We need a fixed mount for a guide rail that elsewhere carries ball carriages. One holds the middle of a soft conveyor still; two more, 75 mm apart centre to centre on a second rail, carry its hand feeder.

Datum: the rail's underside and one of its screw holes, over which the mount is centred. The rail is 12 mm wide and 8 mm high, with M3 clearance holes every 25 mm, each counterbored 6 mm wide and 4.5 mm deep from the top. It lies on a 5 mm bar that can be threaded M3 under any hole. The mount's top must lie 13 mm above the datum, level with the carriages, and take plates held by four M3 screws on a 20 × 20 mm square.

The rated peak load is 280 N along the rail, acting 105 mm above the mount's top, if the row jams. Dry laboratory. 15 a year.

The block has to match a carriage on top and grip the rail underneath without sliding. I mill it from 6061 as a 60 × 27 × 10 mm block. At 60 mm long, two of them 75 mm apart leave a 15 mm gap.

A slot 12.1 mm wide and 5 mm deep straddles the rail, so the block seats on the rail's top and cannot turn. That puts its top at 8 + 5 = 13 mm.

Two M3 screws, 25 mm either side of centre, go down through the rail into the bar. Their heads sink 3.2 mm, below the plate above, and leave 1.8 mm of metal under them. That metal bridges the rail's counterbores: with a screw tightened to 2 kN, its 5.5 mm head shears it at 2000 / (π × 5.5 × 1.8) = 64 MPa, and 6061-T6 yields in shear at about 160. In a jam the moment at the rail's top is 280 × 110 = 31 N·m. Tilting about the block's end, the far screw is 55 mm away and takes about 560 N.

The four M3 threads run right through the side walls, which are 7.4 mm thick. The block is tumbled to take off the burrs and left bare, so it also conducts to earth.

The part in CadQuery (millimetres):

```python
"""Saddle. A fixed block with a carriage's section and holes, screwed down through the rail.

z = 0 is the block's top, 13 mm above the rail's underside; x runs along the rail.
"""

import cadquery as cq

CLEAR = {3: 3.4, 4: 4.5, 5: 5.5}
COUNTERBORE = {3: 6.5, 4: 8, 5: 9.5}
RAIL_W = 12
RAIL_H = 8
RAIL_PITCH = 25
CARRIAGE_W = 27
CARRIAGE_H = 10
CARRIAGE_GAP = 3
CARRIAGE_SCREWS = [(x, y) for x in (-10, 10) for y in (-10, 10)]
SADDLE_L, SADDLE_SLOT, SADDLE_SEAT, SADDLE_SCREW_XS = 60, RAIL_W + 0.1, 3.2, (-RAIL_PITCH, RAIL_PITCH)
SADDLE_DEPTH = RAIL_H - CARRIAGE_GAP

slot = cq.Workplane("XY", origin=(0, 0, -CARRIAGE_H)).rect(SADDLE_L, SADDLE_SLOT).extrude(SADDLE_DEPTH)

result = (
    cq.Workplane("XY")
    .rect(SADDLE_L, CARRIAGE_W)
    .extrude(-CARRIAGE_H)
    .cut(slot)
    .pushPoints(CARRIAGE_SCREWS)
    .hole(3)
    .pushPoints([(x, 0) for x in SADDLE_SCREW_XS])
    .cboreHole(CLEAR[3], COUNTERBORE[3], SADDLE_SEAT)
)
```
